A robot arm's cast foot, about 25 kg with its drive, is lowered onto a level steel plate. Two pins, 12 mm high, place it there. This part guides the foot before it meets the pins, and stays as a reference face beside it.

Positions are from the arm's vertical axis and the plate's top.

- The foot has a milled upright pad at y = −150, centred on x = 89, 16 mm wide and 20 mm high. The part's face lies against it.
- The pins decide where the foot stands, so the part must be adjustable by about 0.3 mm to meet the pad.
- The plate has one M6 hole at x = 89, y = −157, threaded 12 mm deep.
- A deck round it leaves an opening from x = 76 to 102, and out to y = −166.
- It must withstand a sideways push of 250 N from the foot.
- Indoor air, with occasional drips.
- 40 a year.

The foot has to touch this part before it touches the pins, so the block must stand higher than 12 mm. I make it 22 mm high, which is 10 mm over the pins and covers the whole 20 mm pad. It is 22 mm wide, 3 mm more than the pad on either side, and 14 mm deep, which leaves 2 mm to the deck's opening.

With a sharp upper edge toward the pad, a foot that comes down slightly too far out would land on top of the block. That edge therefore has a chamfer of 1 mm at 45°, which leads in a foot that is up to 1 mm too far out. The other outer edges have one of 0.3 mm. The face then reaches 21 mm up, still past the whole pad, and guides the foot for 9 mm before the pins.

It is milled from S235 flat bar, blackened and oiled. Blackening alone does not keep drips from rusting it; the oil does, and must be wiped on again when it has worn off. A plain block needs no other process.

One M6 screw holds it. The 6.6 mm hole lets the block be pushed up to 0.3 mm against the pad before tightening. The head sits in a counterbore of 11 mm, 7 mm deep, so nothing stands out on top. That leaves 1.5 mm of wall to the face, and 0.5 mm at the very top of the chamfer. This is enough, as the pad is 5 mm wider than the counterbore and so also bears on the solid metal on either side of it. At 8 kN preload and a friction of 0.12 the screw holds 0.96 kN, well over the 250 N push.

The model, in CadQuery:

```python
"""Datum block. The milled pad of the foot lies against its face at y = 7.

The origin is the middle of its underside, which stands on the plate at x = 89, y = -157 from the arm's axis.
"""

import cadquery as cq

CLEARANCE = {3: 3.4, 4: 4.5, 5: 5.5, 6: 6.6, 8: 9, 10: 11, 12: 13.5, 16: 17.5}

DATUM = (22, 14, 22)
DATUM_LEAD_IN, EDGE_BREAK = 1, 0.3  # chamfers of the upper edge toward the pad, and of the other outer edges

lead = cq.Vector(0, DATUM[1] / 2, DATUM[2])  # the middle of the edge that leads the foot in

block = (
    cq.Workplane("XY")
    .box(*DATUM, centered=(True, True, False))
    .edges(">Y and >Z")
    .chamfer(DATUM_LEAD_IN)
    .edges()
    .filter(lambda e: (e.Center() - lead).Length > 2 * DATUM_LEAD_IN)
    .chamfer(EDGE_BREAK)
    .faces(">Z")
    .workplane(origin=(0, 0, 0))
    .cboreHole(CLEARANCE[6], 11, 7)
)

result = block
```
